Two distance sensors tell a wall printer how far its head is from the wall, one on top of the head and one underneath. Design a holder that also shields them from knocks; one part should serve both places, 600 a year. It sits on a flat face with two M3 threads 32 mm apart. Datum: midway between them. The sensor has an M18 barrel 38 mm long behind its panel, a 24 mm nut and a collar that stands 5 mm in front. The upper place also takes a laser pointer, M12, 32 mm long, with an 18 mm nut. Their leads run straight back 17 mm above the seat, the sensor's 11 mm to the right and the pointer's 15 mm to the left. The sensor can't measure below 20 mm, and the wall comes as near as 57 mm ahead of the datum. Keep it light: it rides on the head.

Barrels need a panel to go through, and knocks come from the front and sides. A tray with three walls gives both, and its open back lets the leads out. It's cut from 1.5 mm 5052 sheet, folded and anodised.

The front wall stands 26 mm ahead of the screws. With its collar the sensor's face is at 31, so the nearest wall is still 26 mm away and can be measured. Behind the panel the tray runs back 40 mm, enough to cover the 38 mm barrel.

The holes are 18.2 and 12.2 mm, at the leads' places. The two nuts reach 13.9 and 10.4 mm from their axes at the corners, and the axes are 26 apart, so they clear each other. They also set the width of 56 mm and the walls' height of 32.

Turned over, the same guard fits underneath, and the pointer's hole stays empty. The M3 screws go in before the barrels, which cover them.

The part in CadQuery (millimetres):

```python
"""Sensor guard. Its origin lies on the seat, in the middle of the tray's 56 x 40 outline, 6 ahead of the brief's datum; y points to the wall, z away from the seat."""

import math

import cadquery as cq

CLEAR = {3: 3.4, 4: 4.5, 5: 5.5}
ALLOY_SHEET = 1.5
GUARD = (56, 40, 32)
GUARD_SCREWS = [(-16, -6), (16, -6)]
SONAR_AT = (11, 17)
POINTER_AT = (-15, 17)


def brick(xs, ys, zs):
    return cq.Workplane("XY", origin=(xs[0], ys[0], zs[0])).box(
        xs[1] - xs[0], ys[1] - ys[0], zs[1] - zs[0], centered=False
    )


def bend(plane, edge, t, length):
    """Quarter bend from the floor up to a wall whose outside is at edge, on an inner radius of t."""
    x, z, s = edge - 2 * t, 2 * t, math.sqrt(0.5)
    return (
        plane.moveTo(x, 0)
        .threePointArc((x + 2 * t * s, z - 2 * t * s), (edge, z))
        .lineTo(edge - t, z)
        .threePointArc((x + t * s, z - t * s), (x, t))
        .close()
        .extrude(length)
    )


def pan(length, width, high, t):
    """Sheet with its outside on z = 0 and the +y, +x and -x edges folded up to a height, on an inner radius of t, with corner reliefs."""
    x, y = length / 2, width / 2
    gap = t + 0.3

    floor = brick((2 * t - x, x - 2 * t), (-y, y - 2 * t), (0, t))
    reliefs = (
        cq.Workplane("XY")
        .pushPoints([(x - 2.5 * t, y - 2.5 * t), (2.5 * t - x, y - 2.5 * t)])
        .rect(t, t)
        .extrude(t)
    )

    back = bend(
        cq.Workplane("YZ", origin=(3 * t - x, 0, 0)), y, t, length - 6 * t
    ).union(brick((gap - x, x - gap), (y - t, y), (2 * t, high)))

    side = bend(
        cq.Workplane("XZ", origin=(0, y - 3 * t, 0)), x, t, width - 3 * t
    ).union(brick((x - t, x), (-y, y - gap), (2 * t, high)))

    return floor.cut(reliefs).union(back).union(side).union(side.mirror("YZ"))


wide, long, high = GUARD
guard = pan(wide, long, high, ALLOY_SHEET)
guard = guard.cut(
    cq.Workplane("XY").pushPoints(GUARD_SCREWS).circle(CLEAR[3] / 2).extrude(ALLOY_SHEET)
)
for (x, z), d in ((SONAR_AT, 18.2), (POINTER_AT, 12.2)):
    guard = guard.cut(
        cq.Workplane("XZ", origin=(x, long / 2, z)).circle(d / 2).extrude(ALLOY_SHEET)
    )

result = guard
```
